The electrical cabinet in a welding machine's base has an opening 610 mm wide and 650 mm high, and this removable part closes it while letting a fan move air. From the opening's centre, M5 threads in the frame lie at ±320 mm across and ±260 mm up. The fan is 120 mm square and 38 mm deep, sits behind the centre, and has M4 inserts on a 105 mm square; its blades sweep a 114 mm circle round a 44 mm hub and begin about 5 mm behind its front. Fingers must stay out of the blades. Spatter and dust fly outside, though the arc burns on the far side of the base; another of the cabinet's covers has an air filter. Sixty are needed each year.

Nothing loads this cover except its fan, so 2 mm DC01 sheet is enough. It is cut flat by laser with every hole and slot in one pass; at 60 a year a punching tool would stand idle.

The sheet is 658 by 698 mm and laps the opening by 24 mm all round, which covers the gap and reaches the frame's threads. Holes of 6.6 mm for M5 screws absorb the welded frame's errors.

Thirteen slots, 4 mm wide and 8 mm apart, follow the fan's circle, the longest 112 mm. A finger can't pass so narrow a slot, but a fingertip can reach into one a little wider: ISO 13857 asks for 10 mm between a slot over 4 and up to 6 mm wide and the danger, and the blades begin only 2 + 5 = 7 mm behind the cover's face. Slots of 5 mm would be 3 mm short. For slots up to 4 mm wide 2 mm is enough, so 4 mm is the most that the laser may cut. Whether a fingertip can still touch the blades is to be tried with a test finger. Outside the hub the slots open about 4,000 mm², a little under half of the fan's annulus, so some airflow is given up for the guard. Four 4.5 mm holes hold the fan directly. It must be fitted to blow outward, as these slots have no filter and it would otherwise draw dust in through them.

The model, in build123d:

```python
"""Fan cover."""

import math
from build123d import *

CLEAR = {3: 3.4, 4: 4.5, 5: 5.5, 6: 6.6, 8: 9, 10: 11, 12: 13.5}
SHEET = 2
BASE_L = 2960
BASE_H = 820
FOOT_T = 10
END_T = 10
POST_D = 100
BEAM_H = 60
BAYS = 4
LONG = BASE_L - 2 * END_T
SILL_TOP, BEAM_LOW = FOOT_T + POST_D, BASE_H - BEAM_H
BAY_H = BEAM_LOW - SILL_TOP
BAY_PITCH = (LONG - POST_D) / BAYS
BAY_W = BAY_PITCH - POST_D
PANEL_LAP = 24
PANEL_SCREW_Y = BAY_W / 2 + 15
PANEL_SCREW_Z = 260
FAN_HOLES = 105
CUT = Mode.SUBTRACT
DOWN = (Align.CENTER, Align.CENTER, Align.MAX)
TURNED = {"+Z": (0, 0, 0), "-Z": (180, 0, 0), "+X": (0, 90, 0), "-X": (0, -90, 0), "+Y": (-90, 0, 0), "-Y": (90, 0, 0)}


def span(size, middle=0):
    return middle - size / 2, middle + size / 2


def row(count, pitch, middle=0):
    return [middle + (k - (count - 1) / 2) * pitch for k in range(count)]


def grid(xs, ys, zs):
    """Every point with one of these x, y and z; a single number stands for itself."""
    xs, ys, zs = (v if isinstance(v, (list, tuple)) else [v] for v in (xs, ys, zs))
    return [(x, y, z) for x in xs for y in ys for z in zs]


def facing(side, points):
    """Places on a face that looks toward that side."""
    return [Location(point, TURNED[side]) for point in points]


def drill(side, points, d, depth):
    with Locations(*facing(side, points)):
        Cylinder(d / 2, depth, align=DOWN, mode=CUT)


def outline(plane, corners, radius=0):
    with BuildSketch(plane) as sketch:
        Polygon(*corners, align=None)
        if radius:
            fillet(sketch.vertices(), radius)
    return sketch.sketch


def oblong(plane, us, vs, radius=0):
    return outline(plane, [(us[0], vs[0]), (us[1], vs[0]), (us[1], vs[1]), (us[0], vs[1])], radius)


def grille():
    """Air slots over a 120 mm fan, at most 4 wide to keep fingertips from its blades."""
    with BuildSketch() as sketch:
        for y in row(13, 8):
            with Locations((0, y)):
                SlotOverall(2 * round(math.sqrt(56**2 - y**2)), 4)
    return sketch.sketch


COVER_HOLES = grid(span(2 * PANEL_SCREW_Y), span(2 * PANEL_SCREW_Z), SHEET)
FAN_SCREWS = grid(span(FAN_HOLES), span(FAN_HOLES), SHEET)


def make_service_cover():
    with BuildPart() as cover:
        extrude(oblong(Plane.XY, span(BAY_W + 2 * PANEL_LAP), span(BAY_H + 2 * PANEL_LAP), 6), SHEET)
        drill("+Z", COVER_HOLES, CLEAR[6], SHEET)
    return cover.part


with BuildPart() as cover:
    add(make_service_cover())
    extrude(grille(), SHEET, mode=CUT)
    drill("+Z", FAN_SCREWS, CLEAR[4], SHEET)

result = cover.part
```
